- Holds down four lead-acid cells of 26 kg each in a boat's battery bank, also when she is thrown on her back: 1 g upwards.
- The cells stand two by two, each 211 × 176 and 330 high, spaced 225 the long way and 190 the short way.
- Two M10 threaded rods rise from the shelf, 480 apart on the line between the two pairs, along the cells' long way. Lock nuts press the part down on the cells' tops.
- Each cell has two live posts of 20 diameter and 10 high, on its middle line, 40 to either side of the centre the short way.
- Traces of acid mist, damp air.
- 18 a year.

Upside down, four cells hang with 4 × 26 × 9.81 = 1,020 N. Each pair's weight acts 112 from the middle and the rods stand at 240, so the moment is 510 × 0.128 = 65 N m. A flat bar of 50 × 8 has 533 mm³ and sees 122 MPa. Unwelded 5052-H32 yields at about 190, so it needs no folded edges. It is cut from plate in one pass.

The width comes from the cells. The gap between them is 14, so 50 mm laps each by 18. The edge then stays 20 from the live posts, or 19 with its sleeve. It is 508 long, with 11 mm holes for the rods and corners rounded at 8 so that they do not cut a cell's case or a cable. A spanner can lie across a bare bar and a post, and two such contacts short cells with no fuse between. So the bar is deburred and gets a heat-shrink sleeve of polyolefin, which acid mist does not attack, with a wall of 1. It is 440 long and centred between the rods: it covers the 436 over both cells and ends 11 short of the nuts, which press on bare metal. Bar and nuts lie 1 higher for it; the nuts end about 350 over the shelf, and the rods at 360.

The bar's ends stay bare, 100 from the nearest post, and a spanner can still bridge that. The designer of the battery bank is therefore asked for an insulating cap over each post and what is bolted to it. It may reach 20 from the post's centre towards the bar, which leaves 9 to the sleeve. The caps go on before the bar is fitted, and later come off one at a time.

CAD program (OpenSCAD, mm):

```openscad
// House strap.

$fn = 96;

SIDES = [-1, 1];  // starboard, port
HOUSE_BATTERY = [211, 176, 330];
STRAP = [50, 8];
CHOCK_W = 13;
CHOCK_PLAY = 1;

HOUSE_PITCH = HOUSE_BATTERY[0] + CHOCK_PLAY + CHOCK_W;
HOUSE_SPAN = 2 * HOUSE_PITCH + 30;

module holes(diameter, points) {
    for (p = points)
        translate(p) circle(d = diameter);
}

module rounded_rectangle(size, r) {
    offset(r = r)
        square([size[0] - 2 * r, size[1] - 2 * r], center = true);
}

module strap(span) {
    // deburred, then sleeved in heat-shrink over its middle 440; the ends stay bare for the nuts
    linear_extrude(height = STRAP[1])
        difference() {
            rounded_rectangle([STRAP[0], span + 28], 8);
            holes(11, [for (side = SIDES) [0, side * span / 2]]);
        }
}

strap(HOUSE_SPAN);
```
